- Gives a fitter places to tie up loose leads under the wire feeder of a welding robot, with cable ties of 2.5 and 4.8 mm width.
- Datum: the flat underside of the feeder's tray. It has two M4 threads, 68 mm apart.
- Beyond one thread a bracket starts at 16 mm; beyond the other a rubber foot starts at 31 mm.
- The feeder also stands on a bench on its feet, which are 27 mm high. Nothing may touch the bench.
- Load: the pull of a few light leads.
- Spatter and dust, 0 to 45 °C.
- 400 a year.

An angle is the simplest shape that offers a row of holes below a flat tray. It is laser-cut from 2 mm DC01 with all its holes and folded once.

One leg, 24 mm wide, lies against the tray and takes two M4 screws. The other hangs down 22 mm, so the feeder can stand on its 27 mm feet with 5 mm to spare. The rail is 88 mm long, 10 mm past each screw, and clears the bracket by 6 mm.

The hanging leg has two rows of six holes at 14 mm pitch. The 6 mm holes take the wide ties and the 3 mm holes the narrow ones. The rows are staggered by half a pitch, which keeps metal between them. Tumbling takes the burrs off the edges that ties and leads touch, and powder coat protects the steel.

The part in CadQuery (millimetres):

```python
"""Cable rail, drawn in its place on the robot: the underside of the feeder's tray is at z = 112, and its two threads are at x = -236 and -168, y = -42."""

import cadquery as cq

FEEDER_Z = 112
TRAY_T = 2
RAIL_X, RAIL_Y, RAIL_PITCH, RAIL_HOLES = (-246, -158), -58, 14, [(6, 12, 96), (3, 5, 102)]  # two rows of holes: diameter, first place, height
SCREW_HOLE = 4.5  # clearance for M4

# the inner bend radius is TRAY_T
rail = (
    cq.Workplane("YZ", origin=(RAIL_X[0], 0, 0))
    .moveTo(RAIL_Y + 24, FEEDER_Z)
    .lineTo(RAIL_Y + 2 * TRAY_T, FEEDER_Z)
    .tangentArcPoint((RAIL_Y, FEEDER_Z - 2 * TRAY_T), relative=False)
    .lineTo(RAIL_Y, 90)
    .lineTo(RAIL_Y + TRAY_T, 90)
    .lineTo(RAIL_Y + TRAY_T, FEEDER_Z - 2 * TRAY_T)
    .tangentArcPoint((RAIL_Y + 2 * TRAY_T, FEEDER_Z - TRAY_T), relative=False)
    .lineTo(RAIL_Y + 24, FEEDER_Z - TRAY_T)
    .close()
    .extrude(RAIL_X[1] - RAIL_X[0])
)

for d, x, z in RAIL_HOLES:
    rail = rail.cut(
        cq.Workplane("XZ", origin=(0, RAIL_Y, 0))
        .pushPoints([(RAIL_X[0] + x + RAIL_PITCH * k, z) for k in range(6)])
        .circle(d / 2)
        .extrude(-TRAY_T)
    )

# Clearance holes
rail = rail.cut(
    cq.Workplane("XY", origin=(0, 0, FEEDER_Z - TRAY_T))
    .pushPoints([(-236, RAIL_Y + 16), (-168, RAIL_Y + 16)])
    .circle(SCREW_HOLE / 2)
    .extrude(TRAY_T)
)

result = rail
```
